Two slender struts run from a helicopter drone's body to its tail boom and stop the boom from swinging sideways. Each is bonded into nylon end fittings with sockets 4.2 mm across and 8 mm deep, whose floors lie 89.1 mm apart; the fittings' screws are 112 mm apart. The strut carries up to 35 N in either direction, and must be light, because it sits behind the centre of gravity. The air is salty, and a year's aircraft take twenty struts.

Push decides the section, since a strut this slim buckles before it crushes. A 4 mm aluminium tube with a 0.5 mm wall fills the sockets and leaves 0.1 mm all round for adhesive. Its second moment is 8.6 mm⁴. Over 112 mm between screws it buckles at π² x 69,000 x 8.6 / 112² = 467 N, thirteen times the load.

A solid 4 mm rod would be only about 1.5 times as stiff in bending, yet more than twice as heavy. The tube weighs 1.3 g.

The strut is sawn square to 89.1 mm, so both ends reach the floors of their sockets, and it is anodised against salt. There are no holes in it: the fittings carry the screws, and the bond has 8 mm of length at each end.

CAD program (CadQuery, mm):

```python
"""Brace."""

import cadquery as cq

RAIL_Y = 22
RAIL_W = 8
RAIL_FACE = RAIL_Y + RAIL_W / 2
SKID_D, SKID_WALL = 4, 0.5
EYE_T = 3
EYE_SEAT = 8
BOOM_Z = 108.5
SADDLE_X = 236
SADDLE_BOSS = 9
BRACE_X, BRACE_Z = 126.5, 91
BRACE_NECK = 3.6
BRACE_FOOT = cq.Vector(BRACE_X, -RAIL_FACE - EYE_T / 2, BRACE_Z)
BRACE_HEAD = cq.Vector(SADDLE_X, -SADDLE_BOSS - EYE_T / 2, BOOM_Z)
BRACE_RUN = cq.Vector(SADDLE_X - BRACE_X, 0, BOOM_Z - BRACE_Z).normalized()
BRACE_SPAN = BRACE_HEAD - BRACE_FOOT - BRACE_RUN * 2 * BRACE_NECK
BRACE_L = BRACE_SPAN.Length - 2 * EYE_SEAT
bore = SKID_D - 2 * SKID_WALL
outside = SKID_D
length = BRACE_L

tube = cq.Workplane("XY").circle(outside / 2).circle(bore / 2).extrude(length)

result = tube
```
